A stepper motor turns the shaft of a vacuum throttle valve. This part holds the motor on the valve body. Distances are from the body's flat face, along the shaft.

1. Body: two M5 threads, 11 mm deep, 27 mm each side of the axis. A bearing flange, 20 mm across and 1.5 mm high, stands on the face.
2. Valve shaft: 8 mm, ends at 18.5. A clip on it reaches to 2.25, followed by a 2 mm washer of 20 mm. The shaft must not be able to move outward.
3. Motor: NEMA 17, 42 mm square, pilot 22 × 2 mm, M3 threads 5 mm deep on a 31 mm square, shaft 23 mm long.
4. Coupling: 18 mm across, from 9 to 31, with set screws at 14 and 26 that are tightened from one side.
5. Torque up to 0.45 N·m; valve at about 60 °C.

Yearly need: 25.

Motor and valve shaft must meet in line, and the length follows from them: 18.5 + 23 mm of shaft and a 0.5 mm gap make 42 mm. The mount is one block of 6061, 42 × 66 mm, milled and anodised black.

A 20.1 mm recess fits over the bearing's flange and centres the block. At the other end a 22 mm bore takes the motor's pilot and gives the coupling 2 mm of room. Between them a web from 4.3 to 8 mm remains, with an 11 mm hole. The washer bears on it, so the shaft has only about 0.1 mm of outward play.

The motor's M3 screws come from the valve side, with heads sunk 6 mm, before the block goes on. Two M5 screws then pass through the block's ends. They lie outside the motor's outline, which is why the block is 66 mm long. Two 5 mm holes let a key reach the coupling's screws.

The part in FreeCAD (millimetres):

```python
"""Throttle mount. Spaces the NEMA 17 motor off the body; its web keeps the shaft in, and the key reaches the coupling's screws from +x."""

import FreeCAD as App
import Part
from FreeCAD import Vector

X, Z, ORIGIN = Vector(1, 0, 0), Vector(0, 0, 1), Vector(0, 0, 0)
SIDES = (-1, 1)
CLEAR = {3: 3.4, 4: 4.5, 5: 5.5, 6: 6.6, 8: 9, 10: 11}
CAP_HEAD = {3: (5.5, 2.5), 4: (7, 3), 5: (8.5, 4), 6: (10, 5), 8: (13, 6), 10: (16, 8)}  # across, key
THROTTLE_SHAFT_D = 10
MOUNT_L = 42
MOUNT_SCREW_Y = (-27, 27)
MOUNT_WEB = (4.3, 8)
NEMA_17 = 31
COUPLING_SCREW_Z = (14, 26)


def square(side):
    return [Vector(a * side / 2, b * side / 2, 0) for a in SIDES for b in SIDES]


def pad(width, height, radius, thickness):
    box = Part.makeBox(width, height, thickness, Vector(-width / 2, -height / 2, 0))
    corners = [e for e in box.Edges if e.BoundBox.ZLength > thickness / 2]
    return box.makeFillet(radius, corners)


def drill(shape, d, mouths, way, depth):
    return shape.cut([Part.makeCylinder(d / 2, depth, mouth, way) for mouth in mouths])


def counterbore(shape, size, mouths, way, depth, sink):
    shape = drill(shape, CLEAR[size], mouths, way, depth)
    return drill(shape, CAP_HEAD[size][0] + 1, mouths, way, sink)


mount = pad(42, 66, 4, MOUNT_L)
mount = drill(mount, THROTTLE_SHAFT_D + 1, [ORIGIN], Z, MOUNT_L)
mount = drill(mount, 20.1, [ORIGIN], Z, MOUNT_WEB[0])  # centres on the bearing's flange
mount = drill(mount, 22, [Vector(0, 0, MOUNT_WEB[1])], Z, MOUNT_L)
mount = drill(mount, CLEAR[5], [Vector(0, y, 0) for y in MOUNT_SCREW_Y], Z, MOUNT_L)
mount = counterbore(mount, 3, square(NEMA_17), Z, MOUNT_L, 6)
mount = drill(mount, 5, [Vector(0, 0, z) for z in COUPLING_SCREW_Z], X, 21)

result = mount
Part.show(result)
```
